Please design the seal round a gear housing where it passes from a dry motor room into a chamber full of grease. Nothing rotates; it only has to stop grease creeping along the housing. 100 a year.

The housing's nose is 28 mm wide and 23.5 high, with 4 mm corners. It lies in a groove cut across the wall between the rooms: 7 mm wide, 32 deep, and 47 long with round ends. From the groove's floor, the nose takes up 3.5 to 27 mm, centred along the groove. It passes through the wall in an open slot 32 mm wide and 29 deep, which the groove crosses, so the groove has side walls only beside and below that slot. A flat cover with a soft gasket closes the groove's mouth after assembly.

The nose carries screwed feet, 53 mm across and 6 thick, beyond the groove. The seal must go on over these by hand, and the housing comes out again for service.

A static seal with no pressure behind it needs only light squeeze all round, so a flat ring of NBR, which resists grease, is enough. It is laser cut from 8 mm sheet; a mould for 100 a year wouldn't pay.

Each direction gets its own squeeze:
- Thickness is 8 mm in a 7 mm groove.
- Height is 32.6 mm in a depth of 32, so the collar stands proud until the cover presses it down on the floor and round the nose.
- The window is 27.4 × 22.9 mm, 0.3 under the nose on each side.

The collar is 40 mm wide, which keeps it on the groove's straight part and laps the wall by 4 mm on each side of the slot; below the slot it laps 3 mm. Only there do the groove's sides squeeze its thickness; over the nose, the cover's pressure does the sealing. The thinnest strip, under the nose, is about 4 mm.

To pass the feet, the window must stretch from about 94 to 127 mm round, some 35%, which this rubber stands briefly.

CAD program (build123d, mm):

```python
"""Nose collar. It is stretched over the gear housing's nose, and stands proud of its groove until the cover is on.

x runs from the groove's floor, at x = -13, toward the cover; y runs along the groove, and z through the sheet.
"""

import math
from collections import namedtuple
from build123d import *

PITCH = {3: 0.5, 4: 0.7, 5: 0.8, 6: 1, 8: 1.25, 10: 1.5, 12: 1.75, 16: 2}
TAP_DRILL = {3: 2.5, 4: 3.3, 5: 4.2, 6: 5, 8: 6.8, 10: 8.5, 12: 10.2, 16: 14}


def moved_to(plane, u, v):
    return Plane(plane.from_local_coords((u, v, 0)), plane.x_dir, plane.z_dir)


def polar(r, angle, u=0, v=0):
    return u + r * math.cos(math.radians(angle)), v + r * math.sin(math.radians(angle))


def corners(w, h, u=0, v=0):
    return [(u + a * w / 2, v + b * h / 2) for a, b in ((1, -1), (1, 1), (-1, 1), (-1, -1))]


def oblong(w, h, r, u=0, v=0):
    return [(*p, r) for p in corners(w - 2 * r, h - 2 * r, u, v)]


def inset(circles, by):
    return [(u, v, r - by) for u, v, r in circles]


def hull(circles):
    """The outline of arcs and tangents round circles (u, v, r), which are listed anticlockwise."""
    if len(circles) == 1:
        return Wire.make_circle(circles[0][2], Plane((*circles[0][:2], 0)))
    pairs = list(zip(circles, [*circles[1:], circles[0]]))
    leave = [math.degrees(math.atan2(b[1] - a[1], b[0] - a[0]) - math.acos((a[2] - b[2]) / math.dist(a[:2], b[:2]))) for a, b in pairs]
    edges = []
    for k, (a, b) in enumerate(pairs):
        turn = (leave[k] - leave[k - 1]) % 360
        arc = [polar(a[2], leave[k - 1] + turn * t, *a[:2]) for t in (0, 0.5, 1)]
        edges += [Edge.make_three_point_arc(*arc), Edge.make_line(arc[2], polar(b[2], leave[k], *b[:2]))]
    return Wire(edges)


def slab(plane, circles, low, high):
    return Solid.extrude(plane.offset(low) * Face(hull(circles)), plane.z_dir * (high - low))


def rod(plane, d, low, high, u=0, v=0):
    return slab(plane, [(u, v, d / 2)], low, high)


def spun(points):
    """A solid of revolution about z through points (r, z)."""
    return Solid.revolve(Face(Wire.make_polygon([(r, 0, z) for r, z in points])), 360, Axis.Z)


Facing = namedtuple("Facing", "name plane circles above", defaults=[12])
Pocket = namedtuple("Pocket", "name plane circles depth above", defaults=[0])
Spigot = namedtuple("Spigot", "name plane d outer depth lead", defaults=[0])
Groove = namedtuple("Groove", "name plane d width bore")  # in a bore, up from the plane
BackFace = namedtuple("BackFace", "name plane circles width cutter")  # the far side of a wall, faced by a disc cutter through its opening; up from the plane
Side = namedtuple("Side", "name plane track depth")  # a deep wall, left by the rim of a face mill that runs along the track
SIDE_CUTTER = 50
Slot = namedtuple("Slot", "name plane ends width depth above", defaults=[0])  # one pass of an end mill of its width
Holes = namedtuple("Holes", "name plane points d depth kind above", defaults=["drill", 0])  # drill, ream, flat, tap or "tap through"


def hole_tool(cut):
    r, top = cut.d / 2, cut.above + 0.5
    if cut.kind == "tap":
        core, floor = TAP_DRILL[cut.d] / 2, -cut.depth - 3 * PITCH[cut.d]
        return spun([(0, top), (r, top), (r, -cut.depth), (core, -cut.depth), (core, floor), (0, floor - core * math.tan(math.radians(20)))])
    point = r * math.tan(math.radians(20)) * (cut.kind in ("drill", "ream"))
    return spun([(0, top), (r, top), (r, -cut.depth), (0, -cut.depth - point)])


def removed(cut):
    """The metal that a feature takes away."""
    if isinstance(cut, Facing):
        return [slab(cut.plane, cut.circles, 0, cut.above)]
    if isinstance(cut, Pocket):
        return [slab(cut.plane, cut.circles, -cut.depth, cut.above)]
    if isinstance(cut, Slot):
        return [slab(cut.plane, [(*at, cut.width / 2) for at in cut.ends], -cut.depth, cut.above)]
    if isinstance(cut, Side):
        return [slab(cut.plane, [(*at, SIDE_CUTTER) for at in cut.track[-2:]], -cut.depth, 1)]
    if isinstance(cut, Holes):
        return [moved_to(cut.plane, *p) * hole_tool(cut) for p in cut.points]
    if isinstance(cut, Groove):
        return [rod(cut.plane, cut.d, 0, cut.width)]
    if isinstance(cut, BackFace):
        return [slab(cut.plane, cut.circles, 0, cut.width)]
    r = cut.d / 2
    if isinstance(cut, Spigot):
        mouth = [(r, -cut.lead), (r - cut.lead, 0)] if cut.lead else [(r, 0)]
        return [cut.plane * spun([(cut.outer / 2, 0), (cut.outer / 2, -cut.depth), (r, -cut.depth), *mouth])]
    mouth = [(r, -cut.lead), (r + cut.lead, 0)] if cut.lead else [(r, cut.above)]
    return [cut.plane * spun([(0, mouth[-1][1]), (0, -cut.depth), (r, -cut.depth), *mouth])]


def machine(cuts):
    """Cuts the features into the part that is being built."""
    if cuts:
        add([tool for cut in cuts for tool in removed(cut)], mode=Mode.SUBTRACT)


def flat_piece(circles, thickness, *holes, window=None, cuts=()):
    """A plate on z = 0 with rows of cut holes (d, points)."""
    with BuildPart() as plate:
        with BuildSketch():
            add(Face(hull(circles)))
            if window:
                add(Face(hull(window)), mode=Mode.SUBTRACT)
            for d, points in holes:
                with Locations(*points):
                    Circle(d / 2, mode=Mode.SUBTRACT)
        extrude(amount=thickness, dir=(0, 0, 1))
        machine(cuts)
    return plate.part


FLANK = 70
PRONG_INSIDE = 38
J5_DRIVE = Plane((722, -51, 20), (0, -1, 0), (-1, 0, 0))  # on the axis of the housing's pinion, 13 above the groove's floor
COLLAR_THICK = 8
COLLAR_WIDE = 40
NOSE_WIDTH = 28
NOSE_SECTION = oblong(23.5, NOSE_WIDTH, 4, 2.25)

middle = (FLANK + PRONG_INSIDE) / 2 + J5_DRIVE.origin.Y

result = flat_piece(oblong(FLANK - PRONG_INSIDE + 0.6, COLLAR_WIDE, 1, middle), COLLAR_THICK, window=inset(NOSE_SECTION, 0.3))
```
